Where a drone's wing meets its fuselage, three thin plastic skins come together: the wing's upper skin, its lower skin and the belly's side. We need the piece that joins them behind the main spar, on the port side.

- x forward, y to port, z up. Free length: from the spar's face at x 42 to a bulkhead at x -152.
- The wing's underside meets the belly at about y 79, z 276 (x 42); y 76, z 276 (x 0); y 64, z 280 (x -150).
- The wing's top there is at about z 321, 316 and 296.
- Wing skins are 0.8 mm thick, the belly 1 mm. The lower skin's edge ends 4.5 mm inboard of the meeting line.
- Behind x -120, another frame needs the room above z 286.
- Four 3.2 mm power leads and some signal wires cross at about x -30, z 294.
- It shares up to 430 N of lift with the spar's bulkhead.
- 40 a year; glued in.

Three skins at changing angles call for a part with three fitted faces, so it is printed in PA12. A folded sheet couldn't follow the double curves.

An upright web of 1.4 mm serves as the wing's root rib. Flanges reach 11 mm outboard under the upper skin and over the lower one, and a third leg laps 14 mm down inside the belly. Long glue areas suit thin skins, because they keep the load from peeling an edge. The lower skin's edge sits in a groove between flange and lap, 0.6 mm clear of the web, so small trimming errors don't matter. Glue lines are 0.15 mm.

Three rounded windows lighten the web. The one at x -34 is 44 by 18 mm and passes the power leads. Behind x -120 everything above z 286 is cut away for the neighbouring frame.

CAD program (FreeCAD, mm):

```python
"""Left rear seat."""

import math

import FreeCAD as App
import Part
from FreeCAD import Vector

BOND = 0.1  # glue line
WING_WALL = 0.8
BODY_WALL = 1.0
WING = [(0, 325, -200, 313, 283, 3, 7.5, 30), (36, 312, -200, 312.5, 283, 3.5, 8.5, 30), (55, 293, -200, 311.5, 283.5, 6, 13, 31),
        (70, 275, -198, 307.5, 284.5, 7.5, 18, 31), (100, 246, -194, 304, 287, 8, 21, 27), (132, 224, -189, 304, 290, 8, 22, 24),
        (178, 205, -184, 308, 295, 8, 21.5, 22), (240, 190, -177, 314, 301, 8, 20.5, 20.5), (330, 172, -168, 322.5, 310.5, 8, 19, 19),
        (447, 155, -158, 333, 323, 7.5, 17.2, 17.2), (830, 101, -141, 368.5, 361.5, 5.8, 13.3, 13.3), (1115, 60, -132, 395, 391, 4.6, 10.5, 10.5),
        (1367, 23, -131, 419, 417, 3.6, 8.5, 8.5), (1510, -9, -138, 437, 435, 2.8, 7.2, 7.2), (1590, -38, -149, 453, 451, 2.3, 6.3, 6.3),
        (1660, -73, -164, 472, 470, 1.8, 5.4, 5.4), (1730, -121, -185, 496, 495, 1.2, 4.3, 4.3), (1800, -179, -212, 525, 525, 0.6, 3, 3)]
HUMP = [(0, 36), (20, 35), (36, 31), (48, 23), (56, 12), (64, 3.5), (78, 0), (100, 0), (1800, 0)]  # y, rise of the top at the trailing edge
SEAM_X, CONE_X, NOSE_X, CONE_END = 293, -200, 828, -272
BODY_DRAFT = 0.022  # slope of keel and crown, for the tools of the two halves
BODY = [(CONE_END - 1, 29.5, 249, 278, 307, 2), (-245, 44, 245, 278, 314, 2.2), (CONE_X, 58, 234, 278, 319, 2.6), (-110, 68, 214, 268, 321, 2.8), (0, 76, 194, 260, 323, 3),
        (110, 83, 179, 254, 323, 3), (230, 87, 170, 251, 321, 3), (SEAM_X, 86, 170, 250, 319, 3), (430, 80, 171, 244, 308, 3), (552, 71, 173, 235, 293, 2.9),
        (655, 61, 175, 226, 278, 2.7), (737, 51, 178, 219, 264, 2.5), (780, 43, 181, 214, 254, 2.3), (810, 33, 185, 210, 242, 2.1), (NOSE_X, 24, 188, 207, 231, 2)]
LEG_X = 252
SKIN_LEDGE, SEAT_WALL, SEAT_FLANGE, SEAT_LAP, SEAT_BOND = 4.5, 1.4, 11, 14, 0.15  # the wing seats join both skins to the belly
REAR_SEAT, SEAT_STEP = [-151.8, *range(-135, 26, 20), 41.8], (-120, 286)  # it steps down under the rear cover's frame
SEAT_WINDOWS = [(-34, 294, 44, 18), (-80, 292, 26, 13), (14, 296, 32, 22)]  # x, z, length, height
ARCH_X = LEG_X - 38


def faired(rows):
    """A function that runs smoothly through the rows without overshoot, and straight on past the ends."""
    at, values = [r[0] for r in rows], [r[1:] for r in rows]
    steps = [b - a for a, b in zip(at, at[1:])]
    rates = [[(v - u) / h for u, v in zip(a, b)] for a, b, h in zip(values, values[1:], steps)]
    inner = [[3 * (g + h) / ((g + 2 * h) / p + (2 * g + h) / q) if p * q > 0 else 0 for p, q in zip(a, b)] for a, b, g, h in zip(rates, rates[1:], steps, steps[1:])]
    slopes = [rates[0], *inner, rates[-1]]

    def row(s):
        if not at[0] < s < at[-1]:
            k = -1 if s >= at[-1] else 0
            return [v + p * (s - at[k]) for v, p in zip(values[k], slopes[k])]
        k = sum(a <= s for a in at) - 1
        t, h = (s - at[k]) / steps[k], steps[k]
        return [(1 + 2 * t) * (1 - t) ** 2 * a + t * (1 - t) ** 2 * h * p + t * t * (3 - 2 * t) * b + t * t * (t - 1) * h * q for a, b, p, q in zip(values[k], values[k + 1], slopes[k], slopes[k + 1])]
    return row


def spaced(a, b, steps):
    return [a + (b - a) * k / steps for k in range(steps + 1)]


def spline(points):
    curve = Part.BSplineCurve()
    curve.interpolate(Points=points, Parameters=[float(k) for k in range(len(points))])
    return curve.toShape()


def joined(*runs):
    """A closed outline: a spline through each run of points, and straight lines between the runs."""
    edges = []
    for run, following in zip(runs, (*runs[1:], runs[0])):
        if len(run) > 1:
            edges.append(spline(run))
        edges.append(Part.LineSegment(run[-1], following[0]).toShape())
    return Part.Wire(edges)


class Skin:
    """Half of a shell. point(station, t) is its outside, with t from 0 to 1 along a plane section; normal is square to the sections."""

    def __init__(self, point, normal):
        self.point, self.normal = point, Vector(*normal)

    def at(self, station, t, depth=0.0):
        """The point that lies depth under the outside."""
        p = self.point(station, t)
        if not depth:
            return p
        inward = self.normal.cross(self.point(station, t + 0.002) - self.point(station, t - 0.002))
        inward.normalize()
        slope = inward.dot(self.point(station + 0.5, t) - self.point(station - 0.5, t))
        return p + inward * (depth * math.hypot(1, min(abs(slope), 1)))


def foil(t):
    """Half thickness of a NACA four-digit section, 1 at most, at t squared of the chord."""
    u = t * t
    return 2.969 * t - 1.26 * u - 3.516 * u ** 2 + 2.843 * u ** 3 - 1.036 * u ** 4


class Aerofoil:
    """A flying surface along y. row(y) gives leading and trailing edge, their heights, camber, half thicknesses and hump."""

    def __init__(self, row, wall):
        self.row, self.wall = row, wall
        self.half = {side: Skin(lambda y, t, side=side: self.point(y, t, side), (0, -side, 0)) for side in (1, -1)}

    def point(self, y, t, side):
        le, te, z_le, z_te, camber, above, below, hump = self.row(y)
        u = t * t
        mean = z_le + (z_te - z_le) * u + camber * u * (1 - u) * (5.2 - 2.6 * u)
        return Vector(le + (te - le) * u, y, mean + side * ((above if side > 0 else below) * foil(t) + self.wall * u + BOND / 2) + hump * u * (side > 0))

    def t_at(self, x, y):
        le, te = self.row(y)[:2]
        return math.sqrt(min(max((le - x) / (le - te), 0), 1.1))

    def t_under(self, x, y, side, depth):
        t = self.t_at(x, y)
        for _ in range(4 if depth else 0):
            t = self.t_at(self.point(y, t, side).x + x - self.half[side].at(y, t, depth).x, y)
        return t

    def on(self, x, y, side, depth=0.0):
        """The point over or under x, y on that side."""
        return Vector(x, y, self.half[side].at(y, self.t_under(x, y, side, depth), depth).z)


wing_row, hump_row = (faired([*((-y, *row) for y, *row in rows[:0:-1]), *rows]) for rows in (WING, HUMP))
body_row = faired(BODY)
wing = Aerofoil(lambda y: (*wing_row(y), *hump_row(y)), WING_WALL)


def oval(x, angle, half, low, mid, high, full_low, full_high):
    """A point of a full oval across x, at an angle from its lowest point toward +y."""
    s, c = math.sin(angle), -math.cos(angle)
    n, h = (full_high, high - mid) if c > 0 else (full_low, mid - low)
    r = (abs(s) ** n + abs(c) ** n) ** (-1 / n)
    return Vector(x, half * r * s, mid + h * r * c)


def body_point(x, t, seam=0.8 * BOND):
    half, low, mid, high, full = body_row(x)
    p = oval(x, math.pi * t, half + BOND - seam, low, mid, high, full, full)
    return p + Vector(0, seam, BODY_DRAFT * abs(p.y) * math.cos(math.pi * t) ** 3)


fuselage = Skin(body_point, (1, 0, 0))  # the port half, from keel to crown


def block(x0, x1, y0, y1, z0, z1):
    return Part.makeBox(abs(x1 - x0), abs(y1 - y0), abs(z1 - z0), Vector(min(x0, x1), min(y0, y1), min(z0, z1)))


def solve(f, a, b):
    """Where f changes its sign between a and b."""
    rising = f(b) > 0
    for _ in range(24):
        m = (a + b) / 2
        a, b = (a, m) if (f(m) > 0) == rising else (m, b)
    return (a + b) / 2


def rim_height(x):
    """Where the belly's side meets the wing's underside."""
    def meeting(depth):
        return fuselage.at(x, solve(lambda t: wing.on(x, fuselage.at(x, t, depth).y, -1).z - fuselage.at(x, t, depth).z - 0.2, 0.4, 0.85), depth)
    return min(meeting(0), meeting(BODY_WALL), key=lambda p: p.z)


def seat_web(x):
    """The y of the inner face of a wing seat's web."""
    return rim_height(x).y - SKIN_LEDGE - 0.6 - SEAT_WALL


def seat_window(x, z, long, high):
    window = block(x - long / 2, x + long / 2, 0, 100, z - high / 2, z + high / 2)
    return window.makeFillet(6, [e for e in window.Edges if e.BoundBox.YLength > 99])


def wing_seat(stations):
    """The wing's root rib. It takes the lower skin's edge in a groove, has a flange on each skin, and laps the belly's side"""
    def section(x):
        inner = seat_web(x)
        outer, nose = inner + SEAT_WALL, solve(lambda y: wing_row(y)[0] - max(x, ARCH_X), 40, 400)
        ys = spaced(inner, min(outer + SEAT_FLANGE, nose - 4.5), 5)
        top, top_under, foot, foot_over = ([wing.on(x, y, side, WING_WALL + SEAT_BOND + more) for y in (ys if (side, more) == (1, 0) else spaced(outer, ys[-1], 5))] for side in (1, -1) for more in (0, SEAT_WALL - 0.2))
        groove = wing.on(x, outer, -1).z - 0.8
        start = solve(lambda t: fuselage.at(x, t, BODY_WALL + SEAT_BOND).z - groove, 0.3, 0.9)
        end = solve(lambda t: fuselage.at(x, t).z - groove + SEAT_LAP, 0.3, 0.9)
        lap = [fuselage.at(x, t, BODY_WALL + SEAT_BOND) for t in spaced(start, end, 3)]
        lap_inside = [fuselage.at(x, t, BODY_WALL + SEAT_BOND + SEAT_WALL) for t in spaced(end, start + (end - start) * 0.4, 3)]
        return joined(top, top_under[::-1], foot_over, foot[::-1], [Vector(x, outer, groove)], lap, lap_inside, [Vector(x, inner, groove - SEAT_WALL)])
    seat = Part.makeLoft([section(x) for x in stations], True, False, False, 8)
    for window in SEAT_WINDOWS:
        seat = seat.cut(seat_window(*window))
    return seat


def make_left_rear_seat():
    return wing_seat(REAR_SEAT).cut(block(CONE_X, SEAT_STEP[0], 0, 100, SEAT_STEP[1], 400))


result = make_left_rear_seat()
Part.show(result)
```
